- Closes a push-button block for a brick kit from below, and lets the block press on to bricks. 60,000 a year, three in each toy.
- Datum: middle of the underside, x lengthwise.
- Bricks below: studs 4.88 mm across, 1.8 mm high, on an 8 mm grid of 5 x 2.
- Body above: ABS, 39.8 x 15.8 mm outside, its rim at z 6.4, with an inner room of 37.2 x 13.2 mm. At the -x end a 10.4 mm wide notch lets a plug through.
- Inside, a jack 12.2 mm wide reaches from x -18.45 to -0.95. A circuit board 12.6 mm wide and 1.6 mm thick stands against its inner end. Both need support at z 7.3.
- The joint is permanent: a child must not get at the electronics. It has to survive bricks being pulled off.

A permanent joint to an ABS body points to ABS here too, since the two then weld ultrasonically. The base comes from a straight-pull injection mould.

Sockets 2.1 mm deep grip the studs, with 1.5 mm walls and 6.5 mm tubes between them. A 1.1 mm floor closes them off.

Six tabs, 3 x 1.2 mm, rise from the floor to z 7.3. Their outer faces stand 0.08 mm inside the body's walls and locate it for welding. The pair at the plug's end and the middle pair carry the jack, and the middle pair carries the board's edge as well.

The weld runs along the middle of the rim, 0.6 mm wide and 0.15 mm high, and leaves the outer seam open as an even shadow line. It stops short of the plug's notch, where there is no wall to weld to.

A flat bead of the weld's own shape would melt slowly and unevenly. The base is therefore moulded with a pointed ridge in its place, 0.6 mm wide and 0.28 mm high with flanks at 45 degrees, which melts down into the weld. Its section of 0.09 mm2 equals the weld's, and the body sinks 0.13 mm as it melts, until its rim lies at z 6.4. The program draws the base as moulded.

CAD program (CadQuery, mm):

```python
"""Switch base, drawn as moulded, with the ridge that melts; with welded set it has the finished weld."""

import math
import cadquery as cq

DRAFT = 0.5
PITCH = 8
PLATE_H = 3.2
PLAY = 0.2
LEAD_IN = 0.2
BRICK_WALL = 1.5
TUBE_D = 6.5
TUBE_BORE = 4.4
SOCKET_H = 2.1
JACK_L = 16.5
JACK_H = 13
JACK_FOOT = 1
JACK_WINDOW_W = 10.4
SWITCH_N = 5
BLOCK_SEAM = 6.25
BLOCK_WALL = 1.3
BLOCK_W = 2 * PITCH - PLAY
BLOCK_JACK_Z = 13.8
BLOCK_SEAT = BLOCK_JACK_Z - JACK_H / 2
WELD_W, WELD_H = 0.6, 0.15  # the ultrasonic weld, which leaves the seam open as a shadow line
RIDGE_W, RIDGE_H, RIDGE_SLOPE = 0.6, 0.28, 45  # the energy director that melts down into it
ORIGIN = [(0, 0)]


def span(studs):
    return studs * PITCH - PLAY


def grid(nx, ny, x=0, y=0):
    return [(x + (i - (nx - 1) / 2) * PITCH, y + (j - (ny - 1) / 2) * PITCH) for i in range(nx) for j in range(ny)]


def stand(shape, z, height, at):
    if height < 0:
        shape = shape.rotate((0, 0, 0), (1, 0, 0), 180)
    return cq.Workplane("XY").pushPoints([(x, y, z) for x, y in at]).eachpoint(lambda loc: shape.moved(loc))


def slab(length, width, z, height, at=ORIGIN, draft=DRAFT, nose=0):
    """Rectangular pads or pockets that start at z and narrow by the draft, upward or (negative height) downward; nose chamfers the free end."""
    pad = cq.Workplane("XY").rect(length, width).extrude(abs(height), taper=draft)
    if nose:
        pad = pad.faces(">Z").edges().chamfer(nose)
    return stand(pad.val(), z, height, at)


def peg(d, z, height, at=ORIGIN, draft=DRAFT):
    """Round bosses or holes, drawn like slab; with a negative draft they widen."""
    boss = cq.Solid.makeCone(d / 2, d / 2 - abs(height) * math.tan(math.radians(draft)), abs(height))
    return stand(boss, z, height, at)


def block_jack_x(n):
    return -span(n) / 2 + BLOCK_WALL + 0.15


def block_board_x(n):
    return block_jack_x(n) + JACK_L + JACK_FOOT


def weld_seam(n, width, height, slope):
    """A ridge under the middle of the body's wall, which stops short of the plug's notch."""
    top_width = width - 2 * height * math.tan(math.radians(slope))  # between the inner edge's mirror lines at the top
    return (
        slab(span(n) - BLOCK_WALL + width, BLOCK_W - BLOCK_WALL + width, BLOCK_SEAM, height, draft=slope)
        .cut(slab(span(n) - BLOCK_WALL - top_width, BLOCK_W - BLOCK_WALL - top_width, BLOCK_SEAM + height, -height, draft=slope))
        .cut(slab(2 * BLOCK_WALL + 1, JACK_WINDOW_W + 0.6, BLOCK_SEAM, height, [(-span(n) / 2, 0)], draft=0))
    )


n = SWITCH_N
welded = False  # the mould is cut from this shape

end, side = span(n) / 2 - BLOCK_WALL - 0.05, BLOCK_W / 2 - BLOCK_WALL - 0.05
tubes = grid(n - 1, 1)
tabs = [(x, s * (side - 0.6)) for x in (1.5 - end, block_board_x(n), end - 1.5) for s in (-1, 1)]

result = (
    slab(span(n), BLOCK_W, BLOCK_SEAM, -BLOCK_SEAM)
    # The underside of a brick: each stud is gripped between the walls and the tubes
    .cut(slab(span(n) - 2 * BRICK_WALL, span(2) - 2 * BRICK_WALL, 0, SOCKET_H))
    .union(peg(TUBE_D, 0, SOCKET_H, tubes, -DRAFT))
    .cut(peg(TUBE_BORE, 0, SOCKET_H, tubes))
    .cut(slab(2 * end - 0.4, 2 * side - 0.4, BLOCK_SEAM, PLATE_H - BLOCK_SEAM))
    .union(slab(3, 1.2, PLATE_H, BLOCK_SEAT - PLATE_H, tabs, nose=LEAD_IN))
    .union(weld_seam(n, WELD_W, WELD_H, 0) if welded else weld_seam(n, RIDGE_W, RIDGE_H, RIDGE_SLOPE))
)
```
